Each prosthetic hand has four small linear drives. This frame holds one drive's motor, gears, screw and nut together, and drops into a cradle in the palm.

Distances run from the cradle's back wall along the screw.
- Cradle: 15.3 mm wide; a shoulder at 32 mm takes the pull.
- Motor: N20, 12 x 10 mm, beside the screw at 9.5 mm centres. Its face is at 7 mm, with a 4 mm boss and two M1.6 threads 9 mm apart.
- Gears: module 0.5, 18 teeth on the motor and 20 on the screw, within the first 3.3 mm.
- Thrust bearing: 9 mm across, from 3 to 7 mm. The screw is 4 mm.
- Nut: 7 mm wide and 5.8 mm high; it must not turn. A 2 mm thick yoke, 11.4 mm wide, rides on it; its arms spread 0.6 mm each to let go. The yoke's tips travel from 23.7 to 11.2 mm.
- Pull: 97 N, up to 180 N when the yoke slips.
- 240 a year.

Gear centres and a straight pull decide this part. Screw and motor sit in one piece, and both seats are reamed in one jig, so the 9.5 mm between them doesn't depend on the print.

Sintered PA12 suits 240 a year of a shape with pockets from both ends. A 14 mm wide case surrounds the gears with 0.3 mm of play. Behind it the thrust bearing sits against a wall at 7 mm, and the screw runs in a 4.1 mm bore up to 11.2 mm.

From there the body is a guide, 15 x 8 mm outside. One slot keeps the nut from turning. A thinner, wider one, 13.2 mm across, guides the yoke and leaves its arms room to spread. Its floor stops the yoke at full stroke. The guide keeps 59 mm² of section, so 180 N gives about 3 MPa on its way to the shoulder at 32 mm. Motor screws are sunk from the gear side and clamp through 1.7 mm.

CAD program (CadQuery, mm):

```python
"""Actuator frame."""

import cadquery as cq

FIT = 0.15  # a side, between sintered pieces that are pushed together
RUN = 0.3  # a side, between sintered pieces that move
MOTOR_W = 12
MOTOR_BOSS = (4, 0.8)
MOTOR_SCREWS = (-4.5, 4.5)
MODULE = 0.5
PINION_TEETH = 18
GEAR_TEETH = 20
PINION_X = (0.3, 3.3)
SCREW_D = 4
SCREW_PLAY = 0.1
THRUST_D, THRUST_X, FRAME_WALL_X, MOTOR_WALL = 9, (3, 7), 9.5, 1.7
FRAME_L, FRAME_W, FRAME_H, GEAR_CASE_W, GEAR_CASE_WALL = 32, 15, 8, 14, 0.9
NUT, NUT_H = [(0, 2.8), (0.5, 3.5), (2, 3.5), (5, 2.8)], 5.8  # x, half width: a steep flank that draws the yoke, and a long one that snaps back into it
YOKE_T = 2
YOKE_BARB = 0.6
YOKE_TIP = -1.4
YOKE_EAR = (6.9, 5.7)
STROKE = 12.5


def post(diameter, y, end):
    """A cylinder along X, from the frame's gear end."""
    return cq.Workplane("YZ", origin=(0, y, 0)).circle(diameter / 2).extrude(end)


GUIDE_X = FRAME_L - YOKE_EAR[0] + YOKE_TIP - STROKE
CENTRES = MODULE * (PINION_TEETH + GEAR_TEETH) / 2
GEAR_CASE_Y = (-CENTRES - MODULE * (PINION_TEETH / 2 + 1) - RUN - GEAR_CASE_WALL, MODULE * (GEAR_TEETH / 2 + 1) + RUN + GEAR_CASE_WALL)

gear_case = (
    cq.Workplane("YZ", origin=(0, sum(GEAR_CASE_Y) / 2, 0))
    .rect(GEAR_CASE_Y[1] - GEAR_CASE_Y[0], GEAR_CASE_W)
    .extrude(FRAME_WALL_X)
    .edges("|X")
    .fillet(MOTOR_W / 2)
)

# the guide keeps the nut from turning, and leaves the yoke's arms room to spread
guide = cq.Workplane("YZ", origin=(GUIDE_X, 0, 0))
nut_slot = guide.rect(NUT_H + 2 * FIT, 2 * (NUT[1][1] + RUN)).extrude(FRAME_L - GUIDE_X)
yoke_slot = guide.rect(YOKE_T + 2 * RUN, 2 * (YOKE_EAR[1] + YOKE_BARB + RUN)).extrude(FRAME_L - GUIDE_X)

motor_space = (
    cq.Workplane("XY")
    .box(FRAME_L - THRUST_X[1], 20 - FRAME_H / 2, MOTOR_W + 2 * FIT, centered=(False, False, True))
    .translate((THRUST_X[1], -20, 0))
)

frame = (
    cq.Workplane("YZ", origin=(FRAME_WALL_X, 0, 0))
    .rect(FRAME_H, FRAME_W)
    .extrude(FRAME_L - FRAME_WALL_X)
    .union(gear_case)
    .cut(nut_slot)
    .cut(yoke_slot)
    .cut(motor_space)
)

for y, teeth in ((0, GEAR_TEETH), (-CENTRES, PINION_TEETH)):
    frame = frame.cut(post(2 * (MODULE * (teeth / 2 + 1) + RUN), y, PINION_X[1] + RUN))

frame = (
    frame.cut(post(THRUST_D + 2 * FIT, 0, THRUST_X[1]))
    .cut(post(SCREW_D + SCREW_PLAY, 0, GUIDE_X))
    .cut(post(MOTOR_BOSS[0] + SCREW_PLAY, -CENTRES, THRUST_X[1]))
)

result = (
    frame.copyWorkplane(cq.Workplane(cq.Plane(origin=(0, -CENTRES, 0), xDir=(0, 0, -1), normal=(-1, 0, 0))))
    .pushPoints([(x, 0) for x in MOTOR_SCREWS])
    .cboreHole(1.8, 3.3, THRUST_X[1] - MOTOR_WALL, THRUST_X[1])  # M1.6
)
```
